This trailing arm carries the left drive wheel of an indoor robot and its gearmotor, 20 a year. From the axle line at the motor's face (forward, up, outward): the 37 mm motor is centred 7 up, with M3 holes on a 31 circle and a 12 x 6 boss on the axle line; the axle's set screw, at 15 outward, is turned from below; two 8 x 22 x 7 bearings fill 25 to 39; the wheel's cup, radius 34, opens at 30 and its web starts at 43; the pivot, 78 forward, has 10 mm bushes on an 8 mm pin, and its block fills 52 to 87 forward, inboard of 11.9; a 12.5 mm spring round a 6.5 mm sleeve presses down 42 forward; a rubber buffer hangs 31 up, 26 forward; and a cross-member bolts underneath, 15 down, by M4 screws 14 before and behind the axle. Spring, buffer and these screws lie 13.4 outward. It swings 5.5 degrees up and 3.3 down; the tyre, 40 outward, may bear 54 N.

Motor, bearings and pivot must stay in line, so one piece holds them all. It is milled from 6061-T6.

- The axle bore widens outward in steps: 12.1 mm for the motor's boss, 19 for the axle, 21.98 for the bearings. It can all be cut from the outer side. A circlip groove follows the bearings.
- A 28 mm nose carries the bearings into the wheel's cup and ends at 42, 1 mm short of the web. The rest stops at 26.8, clear of the rim.
- A 7 mm wall takes the motor's three upper screws.
- The bar is 10 mm high. Forward of 49 mm its inner 13 mm are cut away to pass the pivot block, which leaves 13.8. There 54 N x 49 mm gives 11.5 MPa in bending.
- An 8.5 mm hole passes the spring's sleeve, and a lug rises to meet the buffer.
- The foot has two M4 threads, and a 6 mm hole lets a key reach the axle's set screw.

CAD program (FreeCAD, mm):

```python
"""Left wheel arm. From the axle line at the motor's face, x runs backward, y up and z outward."""

import math
import FreeCAD as App
import Part
from FreeCAD import Vector

PITCH = {2: 0.4, 2.5: 0.45, 3: 0.5, 4: 0.7, 5: 0.8, 6: 1, 8: 1.25, 22: 1}
TAP_DRILL = {2: 1.6, 3: 2.5, 4: 3.3, 5: 4.2, 6: 5, 8: 6.8}
CLEAR = {2: 2.4, 2.9: 3.2, 3: 3.4, 4: 4.5, 5: 5.5, 8: 8.5}
LEAD = 0.5  # lead-in chamfers
PRESS = 0.02
POST_THREAD = 11
MOTOR_D = 37
MOTOR_OFFSET = 7
MOTOR_PCD = 31
MOTOR_BOSS = 12
WHEEL_BEARING = (8, 12.5, 22, 7)
ARM_L = 78
ARM_W = 26.8
ARM_H = 10
ARM_PLATE = 7
ARM_NOSE = 42
ARM_FILLET = 5.5
ARM_FOOT, ARM_BACK, ARM_TOP, ARM_LUG = 15, 9, MOTOR_OFFSET + MOTOR_D / 2, 10  # under and over the axle; width of the lug that meets the buffer
ARM_STEP_X = 49
ARM_STEP = 13
ARM_PLATE_R, NOSE_R, PIVOT_R, ARM_BORE, KEY_HOLE = 20, 14, 9, 19, 6
BEAM_SCREW_X = 14
BEARING_Z, CLIP_GROOVE = 25, (23, 1.1)  # from the motor's face; DIN 472 22 x 1
AXLE_START = 7
AXLE_SCREW_Z = 15
BUSH_D = 10
WHEEL_SPRING_X = 42
SLEEVE_HOLE = 8.5
FAR = 600  # well beyond the arm


def polar(radius, degrees):
    return radius * math.cos(math.radians(degrees)), radius * math.sin(math.radians(degrees))


def turned(profile):
    """A round body from its (radius, z) corners."""
    points = [Vector(r, 0, z) for r, z in profile]
    face = Part.Face(Part.makePolygon(points + points[:1]))
    return face.revolve(Vector(0, 0, 0), Vector(0, 0, 1), 360)


def circle_of(diameter, count, start=0):
    return [polar(diameter / 2, start + k * 360 / count) for k in range(count)]


def drill_depth(d, thread):
    return round(thread + 2 * PITCH[d] + 0.5, 1)


def tapped(d, thread):
    """A blind tapped hole down from z = 0, with the drilled hole and point under it."""
    core, depth = TAP_DRILL[d] / 2, drill_depth(d, thread)
    return turned([(0, 0), (d / 2, 0), (d / 2, -thread), (core, -thread), (core, -depth), (0, -depth - 0.6 * core)])


MOTOR_SCREWS = [(x, y - MOTOR_OFFSET) for x, y in circle_of(MOTOR_PCD, 6, 30)]
ARM_SCREWS = [(-x, -y) for x, y in MOTOR_SCREWS[3:]]


def short_arc(start, end, centre):
    """The shorter arc between two points around a centre."""
    towards = (start + end) * 0.5 - centre
    middle = centre + towards * ((start - centre).Length / towards.Length)
    return Part.Arc(start, middle, end).toShape()


def arm_outline(plate=False):
    """Foot, bar, eye and lug; with plate, also the wall that the motor is screwed to."""
    half, bar, lug, r = ARM_PLATE_R, ARM_H / 2, ARM_PLATE_R + ARM_LUG, ARM_FILLET

    # each step is an end point (x, y), followed by the centre if an arc leads there
    if plate:
        corner = ARM_TOP - ARM_BACK
        path = [(half, ARM_BACK), (half - corner, ARM_TOP, half - corner, ARM_BACK)]
    else:
        nose = math.sqrt((NOSE_R + r) ** 2 - (ARM_BACK + r) ** 2)  # x of the fillets beside the nose
        t = NOSE_R / (NOSE_R + r)
        path = [
            (half, ARM_BACK),
            (nose, ARM_BACK),
            (nose * t, (ARM_BACK + r) * t, nose, ARM_BACK + r),
            (-nose * t, (ARM_BACK + r) * t, 0, 0),
            (-nose, ARM_BACK, -nose, ARM_BACK + r),
            (r - half, ARM_BACK),
            (-half, ARM_BACK + r, r - half, ARM_BACK + r),
            (-half, ARM_TOP),
        ]

    neck = math.sqrt((PIVOT_R + r) ** 2 - (bar + r) ** 2)  # from the pivot to the fillets beside the eye
    t = PIVOT_R / (PIVOT_R + r)
    path += [
        (-lug, ARM_TOP),
        (-lug, bar + r),
        (-lug - r, bar, -lug - r, bar + r),
        (neck - ARM_L, bar),
        (neck * t - ARM_L, (bar + r) * t, neck - ARM_L, bar + r),
        (-ARM_L - PIVOT_R, 0, -ARM_L, 0),
        (neck * t - ARM_L, -(bar + r) * t, -ARM_L, 0),
        (neck - ARM_L, -bar, neck - ARM_L, -bar - r),
        (-half - r, -bar),
        (-half, -bar - r, -half - r, -bar - r),
        (-half, -ARM_FOOT),
        (half, -ARM_FOOT),
    ]

    edges = []
    for previous, step in zip(path[-1:] + path[:-1], path):
        start, end = Vector(previous[0], previous[1], 0), Vector(step[0], step[1], 0)
        if len(step) == 4:
            edges.append(short_arc(start, end, Vector(step[2], step[3], 0)))
        else:
            edges.append(Part.LineSegment(start, end).toShape())
    return Part.Face(Part.Wire(edges))


outside, clip = WHEEL_BEARING[2] - PRESS, BEARING_Z + 2 * WHEEL_BEARING[3]

arm = arm_outline(plate=True).extrude(Vector(0, 0, ARM_PLATE))
arm = arm.fuse(arm_outline().extrude(Vector(0, 0, ARM_W))).removeSplitter()
arm = arm.fuse(Part.makeCylinder(NOSE_R, ARM_NOSE)).removeSplitter()
arm = arm.cut(Part.makeBox(FAR, 2 * FAR, ARM_STEP, Vector(-ARM_STEP_X - FAR, -FAR, 0)))
arm = arm.cut(turned([(0, 0), (MOTOR_BOSS / 2 + 0.05, 0), (MOTOR_BOSS / 2 + 0.05, AXLE_START - 1), (ARM_BORE / 2, AXLE_START - 1), (ARM_BORE / 2, BEARING_Z),
                      (outside / 2, BEARING_Z), (outside / 2, clip), (CLIP_GROOVE[0] / 2, clip), (CLIP_GROOVE[0] / 2, clip + CLIP_GROOVE[1]), (outside / 2, clip + CLIP_GROOVE[1]),
                      (outside / 2, ARM_NOSE - LEAD), (outside / 2 + LEAD, ARM_NOSE), (0, ARM_NOSE)]))

bush = turned([(0, 0), (BUSH_D / 2, 0), (BUSH_D / 2, ARM_W - LEAD), (BUSH_D / 2 + LEAD, ARM_W), (0, ARM_W)])
arm = arm.cut(bush.translated(Vector(-ARM_L, 0, 0)))

for x, y in ARM_SCREWS:
    arm = arm.cut(Part.makeCylinder(CLEAR[3] / 2, ARM_PLATE, Vector(x, y, 0)))

arm = arm.cut(Part.makeCylinder(SLEEVE_HOLE / 2, ARM_H, Vector(-WHEEL_SPRING_X, -ARM_H / 2, ARM_W / 2), Vector(0, 1, 0)))

# the key reaches the axle's set screw from below
arm = arm.cut(Part.makeCylinder(KEY_HOLE / 2, ARM_FOOT, Vector(0, 0, AXLE_SCREW_Z), Vector(0, -1, 0)))

for x in (-BEAM_SCREW_X, BEAM_SCREW_X):
    place = App.Placement(Vector(x, -ARM_FOOT, ARM_W / 2), App.Rotation(Vector(1, 0, 0), 90))
    arm = arm.cut(tapped(4, POST_THREAD).transformed(place.toMatrix()))

result = arm.removeSplitter()
Part.show(result)
```
